- Purpose: guides the lifting spindle of a vacuum lifter where it leaves the housing's hub.
- Spindle: 51.84 mm over its hard chrome, ground. It slides up to 176 mm a lift, slowly, and may turn.
- Hub seat: 62 mm JS7, in cast aluminium. Datum is its upper end, where a rod wiper rests on the part. The seat runs parallel for 65 mm below that, then opens in a 3 mm lead; the hub ends at 68 mm.
- The part goes in from below and must stay put without screws.
- Side load: up to 500 N, from two hands steering the load.
- Stone dust outside; the wiper keeps most of it out. Greased at assembly only.
- 300 a year.

Slow sliding on hard chrome with little grease calls for a bronze bearing. I turn it from CuSn12.

It fills the parallel seat at 65 mm. Spread evenly over 52 x 57 mm, leaving out the grooves, 500 N is only 0.17 MPa; the ends see more when the spindle leans. The length is there to keep the spindle upright.

The outside is 62.08 mm, so the press fit alone holds it. Its leading end tapers by 0.5 mm over 3 mm, so that it starts straight in the aluminium. The bore is turned to 52 mm H8. Pressing in closes it by about 0.04 mm, which leaves some 0.12 mm of play on the spindle.

Two grooves inside, each 4 mm wide and 1 mm deep, hold the grease. They lie 20 and 45 mm from the lower end, so the long stroke carries grease over the whole bore. Small chamfers at both ends keep the edges off the chrome.

The model, in OpenSCAD:

```openscad
// Guide bush, drawn upright from its lower end at z = 0; the upper end of the hub seat, the brief's datum, is at z = 65.

$fn = 192;

spindle_d = 52;
bush_d = 62;
bush_l = 65;
bush_tight = 0.08;
bush_edge = 0.5;
bush_lead = 3;
// grooves in the bush, packed with lithium grease
grease_w = 4;
grease_deep = 1;
grease_at = [20, 45];

bush_r = (bush_d + bush_tight) / 2;
bush_outside = [
    [bush_r - bush_edge, bush_l],
    [bush_r, bush_l - bush_lead],
    [bush_r, bush_edge],
    [bush_r - bush_edge, 0]
];
bush_inside = [
    [spindle_d / 2 + bush_edge, 0],
    [spindle_d / 2, bush_edge],
    [spindle_d / 2, bush_l - bush_edge],
    [spindle_d / 2 + bush_edge, bush_l]
];

module bush() {
    difference() {
        rotate_extrude()
            polygon(concat(bush_outside, bush_inside));
        for (h = grease_at)
            translate([0, 0, h])
                cylinder(r = spindle_d / 2 + grease_deep, h = grease_w, center = true);
    }
}

bush();
```
